- The table cylinder of a grinding machine has a 25 mm piston rod on its right. This second rod, on the left, takes the same area from the piston, so that the table runs alike both ways.
- Datum: the piston's left face. The piston is 50 mm in diameter and 40 mm thick, with an M16 thread right through; the other rod fills 19 mm of it.
- Left cap: 25 mm bore with two O-rings, 2.5 mm cord in grooves 2.1 mm deep. Over the 635 mm stroke its outer face lies 52 to 687 mm from the datum.
- The rod is screwed in from outside once the cylinder is together, through the fitted O-rings.
- Oil at 15 bar; up to 4 m/min.
- The free end runs out through a 40 mm hole in the bed's wall, into grinding dust and coolant mist.
- 120 a year.

Equal areas decide the diameter: with 25 mm rods on both sides, each side keeps π/4 x (50² - 25²) = 1473 mm².

The rod is turned from C45 bar and chromed, because its outer part collects grit and then slides back through the seals. It is ground to 24.96 mm for the cap's bore after chroming: 0.02 mm of chrome a side, added later, would use up all the play.

At the right end of the stroke the cap's outer face is 687 mm from the piston. A length of 735 mm leaves 48 mm outside, so the chamfered end never enters the seals.

The M16 stud is 19 mm long. With the other rod's 19 mm, that leaves 2 mm free in the piston, so both shoulders can seat. If oil creeps behind the shoulder, it pushes with 1.5 x 491 = 737 N, only 5.5 MPa in the 13 mm thread relief.

Round all the way to its free end, the rod would give a spanner no hold to tighten it against the piston. So it has two flats there, 22 mm across and 20 mm long, within the 48 mm that never enters the seals: at the right end of the stroke they are still 28 mm clear of the cap. The piston can turn in its tube, so the other rod is held meanwhile, by two thin nuts locked together on its M16 end.

The O-rings stand 0.4 mm into the bore. A 20 degree lead-in behind the stud, starting at 22.4 mm, spreads them instead of cutting them.

CAD program (CadQuery, mm):

```python
"""Tail rod."""

import cadquery as cq

PLAY = 0.04
ROD_D = 25
LEAD_IN = (2.6, 3.6)  # 20 degrees: on the diameter, and along it
TAIL_ROD_L = 735
ROD_STUD = 19
FLATS = (22, 20)  # for a spanner at the free end: across, and along the rod

edge = 1.5
rod_r = (ROD_D - PLAY) / 2

result = (
    cq.Workplane("XZ")
    .polyline([
        (0, -ROD_STUD),
        (16 / 2 - edge, -ROD_STUD),
        (16 / 2, -ROD_STUD + edge),
        (16 / 2, -3),
        (13 / 2, -3),
        (13 / 2, 0),
        (rod_r - LEAD_IN[0] / 2, 0),
        (rod_r, LEAD_IN[1]),
        (rod_r, TAIL_ROD_L - edge),
        (rod_r - edge, TAIL_ROD_L),
        (0, TAIL_ROD_L),
    ])
    .close()
    .revolve(360, (0, 0, 0), (0, 1, 0))
    .faces(">Z")
    .workplane()
    .pushPoints([(0, -ROD_D), (0, ROD_D)])
    .rect(2 * ROD_D, 2 * ROD_D - FLATS[0])
    .cutBlind(-FLATS[1])
)
```
